- Joins a welding torch's clamp to a robot's adapter, and is the handle by which a welder leads the arm. 200 a year.
- Datum: centre of the adapter's face, z outward. There: M5 clearance holes from below at (7, ±6), an M4 thread at (-2, 0), 4 mm dowels at (-3, -7.5) and (17, 7.5).
- Four adapter screws in 11 mm pockets at (±17.7, ±17.7) must stay reachable.
- Clamp's back: a face 28 wide and 38 high, centred at x = 70.3, z = 117.8, facing the axis, its top leaning 8° toward it. From its centre (y, up): M5 threads (±6, 11), a hole for a 4 mm dowel at (-7.5, 1) and a short slot for another at (7.5, -12).
- Holds six push buttons in a row, screwed in by their M8 x 0.75 threads, 8 mm deep behind their seat, with wires to one socket.
- Worst moment: 28 N m.

Hand, wires and torch all share this bar, so it is solid at both ends and hollow between. It is milled from 6061-T6 plate, 24 mm thick. The thickness is set by the adapter: its screw pockets leave 24.4 mm between them.

The bar leans out about 25° from root to clamp. The buttons stand 16 mm apart in a 3 mm floor. Behind them a slot 14 mm wide takes bodies and wires, and a 3 mm deep recess takes a screwed cover, which carries the socket. The bar's four long edges are rounded to 2 mm, because square ones are hard on the hand that leads the arm. That leaves at least 2.5 mm of flat rim beside the cover.

Of all ways to bend it, the open section is weakest sideways: 28 N m on about 1,400 mm³ is 20 MPa. Twisting is harder on it: 28 N m, shared by two walls 8.6 mm thick and 21 mm high, makes about 35 MPa of shear. Both are little for this alloy, which yields at about 275 MPa in tension and 160 MPa in shear.

Two M5 threads and an M4 screw hold the root, and two M5 screws the clamp. Dowels set the position at both ends, so a replaced part puts the torch back where it was. At the root one dowel sits in a short slot, so small errors in their spacing don't jam.

The model, in CadQuery:

```python
"""Torch strut. z = 0 lies 18 mm below the adapter's face, on which the strut stands."""

import math
import cadquery as cq

DOWEL_SLOT = 0.6
ADAPTER_H = 18
STRUT_W = 24
STRUT_R = 2  # on the long edges, for the hand
STRUT_ROOT = (-10, 22)
STRUT_SCREW_X = 7
FOOT_T = 20
BACK_SCREW_X, BACK_SCREW_SEAT, SEAT_SCREW_Z, SEAT_SCREW_SEAT, HOLDER_DOWEL, DOWEL_SUNK = -2, 11, 11, 12, (4, 10), 5.5
BUTTONS, BUTTON_FIRST, BUTTON_PITCH, BUTTON_D = 6, 33, 16, 8  # along the strut, which is the teach handle
ROOM_W, ROOM_FLOOR, COVER_W, COVER_T, COVER_SCREWS = 14, 3, 22, 3, (48, 18)  # its hollow and cover
CLAMP_AT, TORCH_TILT = (100, 140), 8
CLAMP_H = 38
CLAMP_BACK = 30
PITCH = {2: 0.4, 2.5: 0.45, 3: 0.5, 4: 0.7, 5: 0.8, 6: 1, 8: 1.25, 10: 0.75, 16: 1.5}
CLEAR = {2: 2.4, 2.5: 2.9, 3: 3.4, 4: 4.5, 5: 5.5, 6: 6.6, 8: 9}
FLIP = cq.Location((0, 0, 0), (1, 0, 0), 180)


def corners_of(length, width, z=0):
    return [cq.Location((a * length / 2, b * width / 2, z)) for a in (-1, 1) for b in (-1, 1)]


def holes(body, places, d, depth):
    """Holes that run down -z from each place."""
    for place in places:
        body = body.cut(cq.Workplane(cq.Plane(place)).circle(d / 2).extrude(-depth))
    return body


def tapped(body, places, d, depth):
    """Blind threads, drilled two pitches deeper."""
    body = holes(body, places, d, depth)
    return holes(body, places, d - PITCH[d], depth + 2 * PITCH[d])


def reamed(body, places, d, depth):
    """Blind, and drilled a millimetre deeper."""
    body = holes(body, places, d, depth)
    return holes(body, places, d - 0.2, depth + 1)


CLAMP = cq.Location((CLAMP_AT[0], 0, CLAMP_AT[1]), (0, 1, 0), -TORCH_TILT)


def strut_holes(z):
    return [cq.Location((STRUT_SCREW_X, y, z)) for y in (-6, 6)]


def back_hole(z):
    return [cq.Location((BACK_SCREW_X, 0, z))]


def root_dowels(z):
    return [(STRUT_SCREW_X + 10 * side, 7.5 * side, z) for side in (-1, 1)]


def strut_outline():
    foot = [(CLAMP * cq.Location((x, 0, z))).toTuple()[0] for x, z in ((-CLAMP_BACK, -CLAMP_H / 2), (-CLAMP_BACK, CLAMP_H / 2), (-CLAMP_BACK - FOOT_T, CLAMP_H / 2))]
    return [(STRUT_ROOT[0], ADAPTER_H), (STRUT_ROOT[1], ADAPTER_H), *((p[0], p[2]) for p in foot)]


def handle_middle(y):
    """The middle of the row of buttons: x runs along the strut, z along +y."""
    a, b, c, _, e = (cq.Vector(x, y, z) for x, z in strut_outline())
    root = cq.Plane((a + b) * 0.5, c + e - a - b, cq.Vector(0, 1, 0))
    return cq.Location(root) * cq.Location((BUTTON_FIRST + BUTTON_ROW / 2, 0, 0))


BUTTON_ROW = (BUTTONS - 1) * BUTTON_PITCH
COVER = handle_middle(STRUT_W / 2 - COVER_T)


def button_holes():
    return [handle_middle(-STRUT_W / 2) * cq.Location((k * BUTTON_PITCH - BUTTON_ROW / 2, 0, 0)) * FLIP for k in range(BUTTONS)]


def foot_holes(x):
    return [cq.Location((x, y, SEAT_SCREW_Z), (0, 1, 0), -90) for y in (-6, 6)]


def foot_dowels(x):
    return [cq.Location((x, y, z), (0, 1, 0), -90) for y, z in ((-7.5, 1), (7.5, -12))]


strut = (
    cq.Workplane("XZ")
    .polyline(strut_outline())
    .close()
    .extrude(STRUT_W / 2, both=True)
    .edges()
    .filter(lambda e: e.Length() > 100)
    .fillet(STRUT_R)  # before the clamp screws' pockets, which run into two of these edges
)
for width, depth in ((COVER_W, COVER_T), (ROOM_W, STRUT_W - ROOM_FLOOR)):
    strut = strut.cut(
        cq.Workplane(cq.Plane(handle_middle(STRUT_W / 2)))
        .slot2D(BUTTON_ROW + width, width)
        .extrude(-depth)
    )
strut = holes(strut, button_holes(), BUTTON_D, ROOM_FLOOR)
strut = tapped(strut, [COVER * at for at in corners_of(*COVER_SCREWS)], 2, 4)
strut = tapped(strut, [at * FLIP for at in strut_holes(ADAPTER_H)], 5, 11.5)
strut = holes(strut, back_hole(3 * ADAPTER_H), CLEAR[4], 2 * ADAPTER_H)
strut = holes(strut, back_hole(3 * ADAPTER_H), 7.5, 2 * ADAPTER_H - BACK_SCREW_SEAT)
strut = holes(strut, [CLAMP * at for at in foot_holes(-2 * CLAMP_BACK)], CLEAR[5], CLAMP_BACK)
strut = holes(strut, [CLAMP * at for at in foot_holes(-2 * CLAMP_BACK)], 9.5, CLAMP_BACK - SEAT_SCREW_SEAT)
hole, slot = root_dowels(ADAPTER_H)
strut = reamed(
    strut,
    [cq.Location(hole) * FLIP] + [CLAMP * at * FLIP for at in foot_dowels(-CLAMP_BACK)],
    HOLDER_DOWEL[0],
    DOWEL_SUNK,
)
# The second dowel's hole is drawn out along the line to the first dowel.
slot_angle = math.degrees(math.atan2(slot[1] - hole[1], slot[0] - hole[0]))
strut = strut.cut(
    cq.Workplane("XY", origin=slot)
    .slot2D(HOLDER_DOWEL[0] + DOWEL_SLOT, HOLDER_DOWEL[0], slot_angle)
    .extrude(DOWEL_SUNK)
)

result = strut
```
